Dust must not get from inside the mast into the hood in front of the top shelf camera, where it would settle on the lens and window.

The lens, 28 mm in diameter, looks out through a 52 mm hole in a metal rail. Close the gap from the back of the rail. Three screw heads stand round the hole there and leave a free circle of 59 mm.

This camera is tilted up 10°. Its axis crosses the hole's axis 15 mm behind the rail's back face. The lower front edge of the camera's body comes within 2.6 mm of that face. The tilt is trimmed once at set-up, so the seal has to give a little and must not push the lens off its aim.

Nothing loads it otherwise. 100 a year.

A soft ring that sticks to the rail and grips the lens closes the gap and still lets the camera be trimmed. I cut it by laser from 3 mm self-adhesive foam. The lower edge of the camera's body presses 0.4 mm into it, which soft foam takes up.

The outside is 58 mm. That laps the rail by 3 mm all round the 52 mm hole and stays inside the screw heads.

The lens hole is 26 mm, so the foam is stretched by 1 mm all round the 28 mm barrel.

The tilt moves the lens off centre. The foam's middle lies 13.5 mm ahead of the point where the axes cross, and 13.5 × tan 10° = 2.4 mm, so the hole sits that much above the ring's centre. With a central hole the foam would be squeezed above the lens and pulled away below it. The ring must go on with its wide side down.

CAD program (CadQuery, mm):

```python
"""Top lens seal."""

import math
import cadquery as cq

FOAM_T = 3
LENS_D = 28
LENS_SEAL_D = 58
LENS_GRIP = 1
SHEET = 2
RAIL_X = -105
CAMERA_PIVOT_X = -88
CAMERA_TILTS = (0, 0, 10)


def tan(angle):
    return math.tan(math.radians(angle))


tilt = CAMERA_TILTS[-1]

result = (
    cq.Workplane("XY")
    .circle(LENS_SEAL_D / 2)
    .moveTo(0, (CAMERA_PIVOT_X - RAIL_X - SHEET - FOAM_T / 2) * tan(tilt))
    .circle(LENS_D / 2 - LENS_GRIP)
    .extrude(FOAM_T)
)
```
